A cord that bends a child's finger or thumb pulls on a soft ring round the digit through this part, on the palm side. Up to two strands of 0.6 mm cord slide through it at 25 N each and load it with up to 41 N, toward the palm, along the digit and sideways. In a closed finger the strand leaves the knuckle's end of this part sideways, bent by up to about 110°. The ring is 3 mm wide round an 18 mm digit; its inside has a round pocket of 5.5 mm radius, centred 6.4 mm from the digit's axis toward the palm and 8.8 mm wide, and the band outside the pocket is 1.3 mm thick. Another ring's part folds past as the finger closes, so stay within 15 mm of the axis and 5.5 mm along the digit. It must come off by hand. The shop needs 120 a year.

The cord should pull the part into the ring, not off it. The cord's eye therefore runs through a saddle that lies in the ring's pocket, and the ring's band passes round its outside.

The eye is 1.5 mm across and centred 10.3 mm from the digit's axis. Its floor toward the skin is flat and leaves a 0.8 mm wall. The other sides of its mouths flare by a 1.5 mm radius, where the cord bears. A flare turns the cord by 90° at most. In a closed finger the cord bends up to 20° more over the side edge of the back wall. A square edge would fray it, so the back wall has a 0.5 mm round along its whole rim. That thins the very end of the eye's floor to 0.3 mm, on the side where the cord doesn't bear.

The part slides on along the digit until its back wall meets the ring, which then drops behind a ramped lip 0.4 mm high. A 0.8 mm back wall, a 3.2 mm slot and a 0.8 mm lip make it 4.8 mm long. It reaches 14.1 mm from the axis, inside the room given. PA12 is sintered, since slot, lip and flared eye would be hard to cut at this size, and tumbled.

The part in CadQuery (millimetres):

```python
"""Large anchor. The rigid piece on the palm side of the soft ring, which is called the hoop here. It slides on from the knuckle's side until its back wall meets the hoop, which drops behind a ramped lip."""

import cadquery as cq

PLAY = 0.2
NYLON_WALL = 0.8  # eye's floor, back wall and cover; the eye's flares leave 0.54 at the slot's inner corners, and the back wall's round rim 0.3 at the floor's end
EYE, EYE_ROUND = 1.5, 1.5  # both mouths of an eye flare, and bend the cord by a radius of three diameters
RING_WIDTH = 3
LARGE_BORE = 18
BARB = 0.4  # height of the lip that keeps the anchor on the hoop
HOUSING_EDGE = 0.3
ANCHOR_WIDTH, ANCHOR_LENGTH, ANCHOR_EDGE = 8.6, RING_WIDTH + PLAY + 2 * NYLON_WALL, 0.5
SADDLE, SADDLE_HEIGHT, SADDLE_BAND = 5.5, 2.9, 1.3  # radius, height from the bore, the hoop over it: the cord's eye presses the saddle into the hoop
EYE_FLOOR = 0.5  # the flat side of an anchor's eye lies this far from its middle
ANCHOR_EYE_HEIGHT = NYLON_WALL + EYE_FLOOR


def eye(length, floor=EYE / 2):
    """The way for the cord along z, with a flat floor toward +y. Toward -y and both sides, where the cord bears, its mouths flare."""
    width = EYE / 2 + EYE_ROUND
    flank = (
        cq.Sketch()
        .push([(width / 2, 0)])
        .rect(width, length + 2 * PLAY)
        .reset()
        .push([(width, 0)])
        .slot(length - 2 * EYE_ROUND, 2 * EYE_ROUND, angle=90, mode="s")
        .reset()
    )
    flare = cq.Workplane("XZ").placeSketch(flank).revolve(180, (0, 0, 0), (0, -1, 0))
    flat = cq.Workplane("XZ").placeSketch(flank).extrude(-floor).mirror("YZ", union=True)
    return flare.union(flat)


def saddle_centre(bore):
    return SADDLE - SADDLE_HEIGHT - bore / 2


bore = LARGE_BORE

centre, cover = saddle_centre(bore), SADDLE + SADDLE_BAND + PLAY / 2
back, front = -(RING_WIDTH + PLAY) / 2, (RING_WIDTH + PLAY) / 2

anchor = (
    cq.Workplane("XY", origin=(0, centre, 0))
    .cylinder(ANCHOR_LENGTH, cover + NYLON_WALL)
    .intersect(cq.Workplane("XY", origin=(0, centre - cover, 0)).box(ANCHOR_WIDTH, 2 * cover, ANCHOR_LENGTH))
    .cut(cq.Workplane("XY").cylinder(2 * ANCHOR_LENGTH, bore / 2))
)
anchor = anchor.faces(">Z").edges(">Y").fillet(HOUSING_EDGE)
anchor = anchor.faces(">Z").edges("<Y").fillet(ANCHOR_EDGE)
anchor = anchor.faces("<Z").edges().fillet(ANCHOR_EDGE)  # the back wall's whole rim: in a closed finger the cord bends over its side edge

slot = (
    cq.Workplane("XZ", origin=(0, centre, 0))
    .polyline([
        (SADDLE, back), (cover, back), (cover, ANCHOR_LENGTH), (SADDLE, ANCHOR_LENGTH), (SADDLE, ANCHOR_LENGTH / 2),
        (SADDLE + BARB, front + BARB), (SADDLE + BARB, front), (SADDLE, front),
    ])
    .close()
    .revolve(360, (0, 0, 0), (0, 1, 0))
)

result = anchor.cut(slot).cut(eye(ANCHOR_LENGTH, EYE_FLOOR).translate((0, -bore / 2 - ANCHOR_EYE_HEIGHT, 0)))
```
